Two alike plates guide a wooden game piece, up to 10 mm thick, as it is lowered between them onto a nest. Heights count from the nest's top, where the piece stands. Below it each plate lies against the nest's flat side, 20 mm wide and 32 mm deep, and two M4 screws, 10 mm apart and 16 mm down, draw both plates together. From 5 to 10 mm down they pass a window 22 mm square, which the 10.4 mm nest shares. A suction nozzle, 9 mm across, comes level through the plate to the piece, its axis 13 mm up, and pushes with 5 N. The piece may arrive 1 mm off, and the gap at the top must be adjustable by about half a millimetre. Moving parts pass 32.5 mm down. Four plates a year are needed.

Acetal is gentler on the wood than metal and mills easily from plate. Each fork is 50 x 20 x 5 mm, so nest and forks together are 20.4 mm deep and pass the window with 0.8 mm each side.

A round-ended notch, 12 mm wide and 13 mm deep, opens the top for the nozzle and leaves two 4 mm prongs. A 3 mm bevel at 45 degrees on the inner edge leads a misplaced piece in.

For the adjustment I let the fork pivot on the nest's top edge. A jack screw, 4.5 mm above the foot, pushes against the nest 27.5 mm below that edge, and the prongs end 18 mm above it. One turn moves them 0.7 x 18/27.5 = 0.46 mm inward. The two M4 screws pull between these two supports, so the fork can't rock.

A thread in acetal would wear, so the jack screw runs in a thin steel nut. The nut slides into a trap 7.1 mm wide and 2.2 mm deep, and the thrust presses it onto the floor.

The model, in CadQuery:

```python
"""Front fork. A fork lies along +y from its foot, with the face that guides the piece on top.

It bears on the nest's top edge and, by its jack screw, on the nest's flat side below; the two fork screws pull between these, so it can't rock.
One turn of the jack screw, with the fork screws eased as far as it asks, leans the prongs 0.46 inward."""

import cadquery as cq

CLOSE = {4: 4.3, 5: 5.3}  # ISO 273, fine
FORK_H = 50
FORK_W = 20
FORK_T = 5
FORK_LEAD = 3
FORK_NOTCH, FORK_NOTCH_DEPTH = 12, 13  # for the arm's suction nozzle
FORK_SCREW_PITCH, FORK_SCREW_Z, JACK_Z = 10, 16, 4.5  # above the fork's foot
TRAP_W, TRAP_DEPTH, TRAP_L = 7.1, 2.2, 10  # holds the jack screw's thin nut, which the thrust presses onto its floor

# lead-in for the piece
lead = (
    cq.Workplane("YZ")
    .polyline([(FORK_H - FORK_LEAD, FORK_T), (FORK_H, FORK_T - FORK_LEAD), (FORK_H, FORK_T)])
    .close()
    .extrude(FORK_W / 2, both=True)
)

plate = (
    cq.Workplane("XY")
    .box(FORK_W, FORK_H, FORK_T, centered=(True, False, False))
    .faces(">Z")
    .workplane(origin=(0, 0, 0))
    .pushPoints([(0, FORK_H)])
    .slot2D(2 * FORK_NOTCH_DEPTH, FORK_NOTCH, 90)
    .cutThruAll()
    .cut(lead)
    .faces(">Z")
    .workplane(origin=(0, 0, 0))
    .pushPoints([(s * FORK_SCREW_PITCH / 2, FORK_SCREW_Z) for s in (1, -1)] + [(0, JACK_Z)])
    .hole(CLOSE[4])
    .faces(">Z")
    .workplane(origin=(0, 0, 0))
    .pushPoints([(0, 0)])
    .slot2D(2 * TRAP_L, TRAP_W, 90)
    .cutBlind(-TRAP_DEPTH)
)

result = plate
```
